- The fixed part of a brushless motor with an outside rotor: it carries the stator and both bearings.
- Datum: mounting face on a 10 mm thick arm, z up; mm.
- Arm: four M4 x 16 screws from below on a 30 circle, and a 10 mm hole in the middle.
- Bearings: two of 6 x 15 x 5, with a spacer between their inner rings, 17 long and 12.5 across at its widest. The shaft's collar rests on the upper one at z = 29. A 9 mm washer, 0.8 thick, and a screw hold the shaft under the lower one.
- Stator: bore 19, height 14, laminations from z = 14; its wiring hangs down to z = 10.
- The rotor's skirt, 50 across, comes down to z = 11.5.
- Loads: 45 N upward from the shaft through the lower bearing, and 1.15 N m.
- 2,000 a year, outdoors.

Bearings and stator must share one axis, so a single tube carries them, turned from 6061-T6 bar. Only the foot's cut-outs and threads need the mill.

The bearings go as far apart as the height allows: the upper one ends at 29 mm, and the lower one starts at 2 mm, which leaves room for the washer above the arm. A 13 mm bore between them forms two shoulders 17 mm apart. The lift pulls the lower bearing up against its shoulder, so the press fit of 0.015 mm needn't hold it.

Outside, the tube is 18.96 mm for a glued stator, with 2 mm of wall over the upper bearing. Below, it steps out to 22 mm as a shelf at 14 mm.

The foot is 38 mm across and 7 mm thick. The screws reach 6 mm into it, and the wiring clears it by 3 mm. Four scallops between the screws leave a cross and save weight.

CAD program (build123d, mm):

```python
"""Motor base. A cross foot and the tube that carries both bearings and the stator."""

import math
from build123d import *

MOTOR_PCD = 30
BASE_D, BASE_H, SCALLOP_R, SCALLOP_AT = 38, 7, 9, 21.5
SEAT_D, TUBE_TOP, STEP_BORE = 22, 29, 13
BEARING_D = 15
BEARING_W = 5
BEARING_Z = 2
BEARING_PRESS = 0.015  # as an N6 seat
BEARING_SEAT = BEARING_D - BEARING_PRESS
STATOR_Z = 14
STATOR_BORE = 19
GLUE_GAP, LEAD_IN = 0.04, 0.3


def sin(angle):
    return math.sin(math.radians(angle))


def cos(angle):
    return math.cos(math.radians(angle))


BOTTOM = (Align.CENTER, Align.CENTER, Align.MIN)


def turned(profile):
    """A solid of revolution about z, from points (radius, z)."""
    with BuildPart(mode=Mode.PRIVATE) as part:
        with BuildSketch(Plane.XZ):
            with BuildLine():
                Polyline(*profile, close=True)
            make_face()
        revolve(axis=Axis.Z)
    return part.part


UPPER_BEARING_Z = TUBE_TOP - BEARING_W
BASE_OUTSIDE = [(BASE_D / 2, 0), (BASE_D / 2, BASE_H), (SEAT_D / 2, BASE_H), (SEAT_D / 2, STATOR_Z), ((STATOR_BORE - GLUE_GAP) / 2, STATOR_Z),
                ((STATOR_BORE - GLUE_GAP) / 2, TUBE_TOP - LEAD_IN), ((STATOR_BORE - GLUE_GAP) / 2 - LEAD_IN, TUBE_TOP)]
BASE_INSIDE = [(BEARING_SEAT / 2 + LEAD_IN, TUBE_TOP), (BEARING_SEAT / 2, TUBE_TOP - LEAD_IN), (BEARING_SEAT / 2, UPPER_BEARING_Z), (STEP_BORE / 2, UPPER_BEARING_Z),
               (STEP_BORE / 2, BEARING_Z + BEARING_W), (BEARING_SEAT / 2, BEARING_Z + BEARING_W), (BEARING_SEAT / 2, LEAD_IN), (BEARING_SEAT / 2 + LEAD_IN, 0)]
MOTOR_BOLTS = [(MOTOR_PCD / 2 * cos(45 + 90 * k), MOTOR_PCD / 2 * sin(45 + 90 * k)) for k in range(4)]

with BuildPart() as base:
    add(turned(BASE_OUTSIDE + BASE_INSIDE))
    with PolarLocations(SCALLOP_AT, 4):
        Cylinder(SCALLOP_R, BASE_H, align=BOTTOM, mode=Mode.SUBTRACT)
    with Locations(*MOTOR_BOLTS):
        Cylinder(4 / 2, BASE_H, align=BOTTOM, mode=Mode.SUBTRACT)

result = base.part
```
